- Sits on the end of a slotted aluminium rail, guides the end of a drive belt out of the slot, and stops the carriage.
- The rail's face is 20 wide. Its slot takes an M5 nut to hold the clip, with the screw 5 from the rail's end.
- An M3 pinch screw, 16.5 from the end, runs in its own slot nut and presses the belt down. The clip keeps it from sliding along the slot.
- The belt, 6 wide and 1.4 thick, comes up about 11 from the end. Its spare tail is folded back into the same opening, so two layers must fit.
- Belt pull: up to 41 N.
- At the end of travel a wheel, 24 across with its axle 10 above the rail's face, runs against the clip with 26 N and must not climb it.
- The M5 screw pulls 500 N.
- 12,000 a year, indoors.

The clip is a small block with three openings. Its outline is laser-cut from clear acrylic, 8 thick. The screw holes and the slit are too narrow for our laser at that thickness, so they are milled.

At 8 high, the clip's top edge meets the wheel only 2 below its axle. The push is then nearly level, and the wheel stops instead of climbing.

The clip is 20 × 20, as wide as the rail. The 5.3 hole for the M5 and the 3.4 hole for the pinch screw lie on either side of a slit 9 × 3, which takes two belt layers of 1.4. The M3 screw bears on the hole's side: 41 N on 3 × 8 is 1.7 MPa.

A 9 mm washer fits under the M5 head, because a 10 mm one would overhang the slit. It puts 12 MPa on the acrylic, so the screw must be tightened with care.

The model, in CadQuery:

```python
"""Belt clip. Lies on the slot at a rail's end; the belt's tail comes up through the slit.

Drawn about its centre, with z = 0 on the rail's face and x toward the rail's end, which is at x = 10."""

import cadquery as cq

GRID = 20
PLATE_T = 8  # cast acrylic, bought to within 0.6 of its thickness: all screw lengths allow for that
M3_CLEAR = 3.4
M5_CLOSE = 5.3
CLIP_L, CLIP_R, CLIP_SLIT = 20, 2, (9, 3)
CLIP_SCREW_X, CLIP_SLIT_X, PINCH_X = 5, -1, -6.5

clip = (
    cq.Workplane("XY")
    .box(CLIP_L, GRID, PLATE_T, centered=(True, True, False))
    .edges("|Z")
    .fillet(CLIP_R)
    .faces(">Z")
    .workplane(origin=(0, 0, 0))
    .moveTo(CLIP_SLIT_X, 0)
    .slot2D(*CLIP_SLIT, angle=90)
    .cutThruAll()
    .moveTo(CLIP_SCREW_X, 0)
    .hole(M5_CLOSE)
    .moveTo(PINCH_X, 0)
    .hole(M3_CLEAR)
)

result = clip
```
